A treatment chair's headrest slides out by 100 mm on two parallel rods. Measure from the face of the cross tube that stops the rods when the headrest is home. Each rod runs in plastic bushes of 15 mm bore whose flanged outer ends lie at 106 and 228 mm. The headrest's two 30 mm square tubes, with 15 mm cross holes, are centred at 295 and 455 mm at home and are to be fixed to the rods for good.

Drawn out, the headrest must not come off, and it takes 300 N at its middle, 254 mm beyond the outer bush. A hand screw clamps one rod from the side. The rods are in sight and touched by oily hands. 2,000 a year.

Half of the 300 N on each rod gives 150 N x 254 mm = 38 Nm. A 14.8 mm round has a section modulus of 318 mm³, so the stress is 120 MPa: ordinary structural steel with a yield of 355 is enough, and it welds well to the headrest's tubes.

I start from 15 mm bright bar and grind it to 14.8 mm, which slides in the 15 mm bushes and enters the tubes' holes. Chrome goes on after welding, for looks and wiping.

The rod is 472 mm long. One end meets the cross tube at home; the other stands 2 mm proud of the outer headrest tube, for the weld.

A clip in a groove near the inner end is the outer stop. The groove is 12 mm in diameter, and its outer side is 6 mm from the end, so after 100 mm of travel the clip meets the bush at 106 mm. It can be fitted only once the rod is through the bushes. Both ends have 1 mm chamfers.

CAD program (FreeCAD, mm):

```python
"""Head rod."""

import FreeCAD as App
import Part
from FreeCAD import Vector

CROSS_TUBE = (40, 40, 2)
HEAD_TUBE = (30, 30, 2)
BACK_TUBES_X = (375, 535)
ROD = 14.8
SLEEVE_LONG = 120
SLIDE_FLANGE = 1  # of the plastic bush in each end of a sleeve
HEAD_SLEEVE_X = 562
HEAD_TRAVEL = 100
HEAD_BARS_X = (690, 850)
ROD_GROOVE_D, CLIP_12 = 12, 1.3  # groove and thickness of the DIN 6799 12 clip
HEAD_ROD_SPAN = (BACK_TUBES_X[0] + CROSS_TUBE[0] / 2, HEAD_BARS_X[1] + HEAD_TUBE[0] / 2 + 2)
HEAD_GROOVE = (HEAD_SLEEVE_X - SLEEVE_LONG / 2 - SLIDE_FLANGE
               - HEAD_TRAVEL - CLIP_12 - HEAD_ROD_SPAN[0])  # from the rod's end

rod = Part.makeCylinder(ROD / 2, HEAD_ROD_SPAN[1] - HEAD_ROD_SPAN[0])
rod = rod.makeChamfer(1, [e for e in rod.Edges if isinstance(e.Curve, Part.Circle)])

groove_start = Vector(0, 0, HEAD_GROOVE - 0.05)
groove = Part.makeCylinder(ROD, CLIP_12 + 0.05, groove_start).cut(
    Part.makeCylinder(ROD_GROOVE_D / 2, CLIP_12 + 0.05, groove_start)
)

result = rod.cut(groove)
Part.show(result)
```
